- Holds the upper end of a vertical ball screw and alone locates it lengthwise.
- Datum: back face, against a 20 mm aluminium plate; middle of the lower edge; y forward, z up. Screw axis at y 45.
- Bearings: two angular contact 7204, each 20 × 47 × 14, side by side.
- A plate above clamps their outer rings; it has four 5.5 mm holes on a 46 mm square about the axis.
- The mounting plate has 9 mm holes at x ±45, z 8 and 28, reached from behind, and an 8.02 mm hole at x 0, z 10. It takes an 8 × 28 dowel that is pressed into the block and stands 14 proud of it.
- A rubber buffer with an M4 stud, 8 long, hangs below at y 78.
- Room: a slide passes at y 88, its rails outside x ±53 from y 68 on; posts stand outside x ±75.
- Load: 8.1 kN along the screw, either way, at motor peak.
- 120 a year.

The screw's thrust acts 45 mm in front of the mounting face, so the block needs a wide foot and a deep tower. It is milled from 6061 aluminium, bored from above in the same set-up, then faced and drilled on the foot, and last turned over for the buffer's thread.

- The foot is 108 × 40 mm and 30 deep. At 8.1 kN the moment is 365 N m, and the worst of four M8 screws sees about 6 kN. Their threads are 18 mm deep.
- The tower is 62 wide, passing between the slide's rails, and ends at y 86, 2 mm short of the slide. That leaves 7.5 mm of wall beside the bearings and room for the buffer's thread in front.
- The seat is 46.98 mm, a light press. It is 27.8 deep for 28 mm of bearings, so the rings stand 0.2 mm proud and the plate above really clamps them. A 38 mm hole leaves a shoulder below.
- 7 mm fillets join tower and foot, where the bending is highest.

CAD program (CadQuery, mm):

```python
"""Upper block."""

import cadquery as cq

BOTH = (-1, 1)
PITCH = {3: 0.5, 4: 0.7, 5: 0.8, 6: 1, 8: 1.25, 10: 1.5, 12: 1.75, 20: 2.5}

DOWEL_L = 28
DOWEL_TIGHT = 7.98
SCREW_Y = 45
BLOCK_HALF = 54
BLOCK_FOOT = 30
BLOCK_TOWER = 31
BLOCK_FRONT = 86
BLOCK_BOLT = 45
BLOCK_BUFFER = 78
LOWER_H = 20
UPPER_Z = 505
UPPER_H = 40
THRUST_OD = 47
THRUST_W = 14
THRUST_LIP = 38
THRUST_TOP = UPPER_Z + UPPER_H + 0.2  # the rings stand proud, so that the retainer clamps them
THRUST_Z = THRUST_TOP - 2 * THRUST_W
THRUST_SEAT = THRUST_OD - 0.02
UPPER_BOLTS = [(z, s * BLOCK_BOLT) for s in BOTH for z in (8, 28)]  # (z, x) on the back face
BLOCK_DOWEL = (LOWER_H / 2, 0)
RETAINER_HOLES = [(a * 23, b * 23) for a in BOTH for b in BOTH]


def stepped_holes(places, d, depth, core, drilled):
    """Holes along the normal of the workplane, each with a deeper core drill and its point."""
    tool = (
        cq.Workplane("XZ")
        .polyline([
            (0, 0),
            (d / 2, 0),
            (d / 2, depth),
            (core / 2, depth),
            (core / 2, drilled),
            (0, drilled + 0.3 * core),
        ])
        .close()
        .revolve(360, (0, 0, 0), (0, 1, 0))
        .val()
    )
    return places.eachpoint(lambda loc: tool.moved(loc), True)


def blind_taps(places, d, depth):
    """Tapped to depth, with the tap drill two pitches deeper and its point."""
    core = round(d - PITCH[d] + 0.01, 1)
    return stepped_holes(places, d, depth, core, depth + 2 * PITCH[d])


def blind_dowel(places):
    """Reamed 1 deeper than half a dowel, with the drill 1 deeper again and its point."""
    core, reamed = round(DOWEL_TIGHT - 0.2, 1), DOWEL_L / 2 + 1
    return stepped_holes(places, DOWEL_TIGHT, reamed, core, reamed + 1)


def mirrored(half):
    return [*half, *[(-u, v) for u, v in reversed(half)]]


def bearing_block(height, bolts, seat, floor, lip):
    half = [(BLOCK_HALF, 0), (BLOCK_HALF, BLOCK_FOOT), (BLOCK_TOWER, BLOCK_FOOT), (BLOCK_TOWER, BLOCK_FRONT)]
    inner_corners = cq.selectors.BoxSelector(
        (-BLOCK_TOWER - 1, BLOCK_FOOT - 1, 0), (BLOCK_TOWER + 1, BLOCK_FOOT + 1, height)
    )
    bore = cq.Workplane("XY", origin=(0, SCREW_Y, 0)).circle(lip / 2).extrude(height)
    pocket = cq.Workplane("XY", origin=(0, SCREW_Y, floor)).circle(seat / 2).extrude(height)
    return (
        cq.Workplane("XY")
        .polyline(mirrored(half))
        .close()
        .extrude(height)
        .edges("|Z")
        .edges(inner_corners)
        .fillet(7)
        .cut(bore)
        .cut(pocket)
        .faces(">Z")
        .edges(cq.selectors.RadiusNthSelector(-1))
        .chamfer(0.5)
        .cut(blind_taps(cq.Workplane("ZX").pushPoints(bolts), 8, 18))  # tightened from behind the mounting plate
        .cut(blind_dowel(cq.Workplane("ZX").pushPoints([BLOCK_DOWEL])))
    )


buffer_place = cq.Workplane("XY").pushPoints([(0, BLOCK_BUFFER)])
retainer_places = cq.Workplane(
    cq.Plane(origin=(0, SCREW_Y, UPPER_H), xDir=(1, 0, 0), normal=(0, 0, -1))
).pushPoints(RETAINER_HOLES)

result = (
    bearing_block(UPPER_H, UPPER_BOLTS, THRUST_SEAT, THRUST_Z - UPPER_Z, THRUST_LIP)
    .cut(blind_taps(buffer_place, 4, 10))
    .cut(blind_taps(retainer_places, 5, 13))
)
```
